Two of these carry the base plate of a floor-standing robot, one under each long edge. Datum: the middle of the piece, x along it, y toward the outside of the stand.

- Plate above: 455 mm long; its edge is at y = 30. M8 screws at x = ±207.5, y = 15 hold it down.
- Floor brackets: one M8 screw each in the outer face at mid-height, at x = ±207.5 on one rail and ±150 on the other.
- Two cross members butt on the inner face at x = ±212.5, mid-height. Each is drawn up by an M8 button-head screw, head 14 mm across and 4.4 high, turned with a 5 mm hexagon key once these pieces stand together, before the brackets go on.
- Pull on a plate screw: 340 N at worst.
- Height at most 40 mm. Indoors, 0 to 45 °C.
- 2,000 a year.

Screws on three faces, at places that differ between the two rails, point to stock slotted profile in 6063-T6: the slots come with the bar and take T-nuts wherever a rail needs them. I take the 60 × 30 mm section lying flat, sawn to the plate's 455 mm. Its upper slots lie 15 mm from the middle, right under the plate's screws.

A nut 20 mm long pulls on two slot lips 2.2 mm thick: 340 / (2 × 20 × 2.2) = 3.9 MPa in shear. Bending counts for more. With the pull at the very edge of the lips, (16.5 - 8.2) / 2 = 4.15 mm from their root, it is 170 × 4.15 / (20 × 2.2² / 6) = 44 MPa, a quarter of the 170 MPa at which 6063-T6 yields. Tightening loads the lips more than the robot does, so the screws get the profile maker's torque for this slot, not the full one for M8.

The cross members' screw heads hide in the inner slot, whose room is 16.5 mm wide for the 14 mm head. To reach them, a 7 mm hole is drilled across the rail at x = ±212.5; a 5 mm key measures 5.8 mm over its corners. These two holes are the only machining besides the saw cuts.

CAD program (build123d, mm):

```python
"""Stand rail."""

from build123d import *

PLATE_L = 455
RAIL_H, RAIL_W, RAIL_CORE, RAIL_HOLLOW = 30, 60, 6.8, (10, 24)  # profile 30 x 60
SLOT, SLOT_LIP, SLOT_ROOM, SLOT_DEPTH = 8.2, 2.2, 16.5, 9  # slot 8
KEY_HOLE = 7
DOWN = (Align.CENTER, Align.CENTER, Align.MAX)


def cut_bores(places, d, depth):
    with Locations(*places):
        Cylinder(d / 2, depth, align=DOWN, mode=Mode.SUBTRACT)


def rail_outline(wide):
    """Corners of a slotted profile."""
    slot = [(-SLOT / 2, 0), (-SLOT / 2, SLOT_LIP), (-SLOT_ROOM / 2, SLOT_LIP), (-SLOT_ROOM / 2, SLOT_LIP + 3), (-4.5, SLOT_DEPTH)]
    slot += [(-along, deep) for along, deep in slot[::-1]]
    corners = []
    for turn, (long, across) in enumerate([(wide, RAIL_H), (RAIL_H, wide)] * 2):
        middles = (-RAIL_H / 2, RAIL_H / 2) if long == RAIL_W else (0,)
        side = [(1.2 - long / 2, 0), *((middle + along, deep) for middle in middles for along, deep in slot), (long / 2 - 1.2, 0)]
        corners += [complex(along, deep - across / 2) * 1j ** turn for along, deep in side]
    return [(p.real, p.imag) for p in corners]


KEY_HOLES = [Location((side * (PLATE_L - RAIL_H) / 2, -RAIL_W / 2, 0), (90, 0, 0)) for side in (-1, 1)]

with BuildPart() as part:
    with BuildSketch(Plane.YZ):
        Polygon(*rail_outline(RAIL_W), align=None)
        with GridLocations(RAIL_H, 0, 2, 1):
            Circle(RAIL_CORE / 2, mode=Mode.SUBTRACT)
        Rectangle(*RAIL_HOLLOW, mode=Mode.SUBTRACT)
    extrude(amount=PLATE_L / 2, both=True)
    cut_bores(KEY_HOLES, KEY_HOLE, RAIL_W)

result = part.part
```
